- Fixed pivot for a levelling rod on a robot; it sticks out of a post on one side.
- Datum: the post's outer face, where the pin goes in. Distances run along the pin.
- Post: a 20 mm H7 bore, 46 mm long, with four M5 threads round it on a 38 mm circle. The boss is 54 mm across.
- Rod bearing: spherical plain, inner ring 17 mm bore and 14 mm wide, from 55 to 69 mm.
- The rod's eye starts at 49 mm. The hole on that side is 26 mm wide.
- A 21 mm washer with an M8 screw clamps the inner ring from the far end.
- Load: below 1 kN in normal work, across the pin; 10.6 kN once if a stop is struck.
- The pin must come out again for service.
- 300 are made each year.

The bearing hangs 62 - 46 = 16 mm outside the bore, so the blow bends the pin most where it leaves the post: 10,600 x 16 / 785 = 216 MPa at 20 mm diameter. 42CrMo4 bears that three times over, while plain mild steel would be near its limit.

The pin is turned from bar, its flange drilled and its journal ground. A flange 50 mm across and 6 mm thick takes the four M5 screws, so the pin neither turns nor creeps out, and it can be drawn from outside. It is 0.03 mm smaller than the bore and slides in by hand.

The 20 mm part runs to 55 mm and forms the shoulder for the bearing. It passes freely through the eye's 26 mm hole. The 17 mm journal ends at 68.6 mm, which is 0.4 mm short of the ring's face. The washer therefore presses on the ring and not on the pin. The M8 thread in the end is 14 mm deep.

CAD program (CadQuery, mm):

```python
"""Post pin. z = 0 is the post's outer face; the pin runs to -z, so 55 mm along it is z = -55, and its flange stands on +z."""

import cadquery as cq

PITCH = {3: 0.5, 4: 0.7, 5: 0.8, 6: 1.0, 8: 1.25, 10: 1.5, 12: 1.75, 16: 1.5, 20: 1.5}
CLEAR = {3: 3.4, 4: 4.5, 5: 5.5, 6: 6.6, 8: 9, 10: 11, 12: 13.5}
TAP_RUN = 3  # pitches drilled beyond a blind thread
SLIP = 0.03  # off a spigot's diameter
EYE_W = 26
EYE_BEARING = (17, 30, 14)
PIN_LIP = (EYE_W - EYE_BEARING[2]) / 2
PIN_D = 20
PIN_CAP = 50
PIN_CAP_T = 6
PIN_CIRCLE = 38
BOSS_GAP = 3
POST_BOSS = 46

shoulder = -(POST_BOSS + BOSS_GAP + PIN_LIP)
pin_end = shoulder - EYE_BEARING[2] + 0.4

cap = cq.Workplane("XY").circle(PIN_CAP / 2).extrude(PIN_CAP_T).faces(">Z").edges().chamfer(1)
pin = cq.Workplane("XY").circle((PIN_D - SLIP) / 2).extrude(shoulder).faces("<Z").edges().chamfer(0.4)
journal = (
    cq.Workplane("XY", origin=(0, 0, shoulder))
    .circle(EYE_BEARING[0] / 2)
    .extrude(pin_end - shoulder)
    .faces("<Z").edges().chamfer(0.6)
)

result = cap.union(pin).union(journal)

result = (
    result.faces(">Z").workplane(origin=(0, 0, 0))
    .polarArray(PIN_CIRCLE / 2, 0, 360, 4)
    .cboreHole(CLEAR[5], 9.5, 2)
)

# Threads are plain, at their major diameter.
result = (
    result.faces("<Z").workplane(origin=(0, 0, 0))
    .hole(8 - PITCH[8], 14 + TAP_RUN * PITCH[8])
    .faces("<Z").workplane(origin=(0, 0, 0))
    .hole(8, 14)
)
```
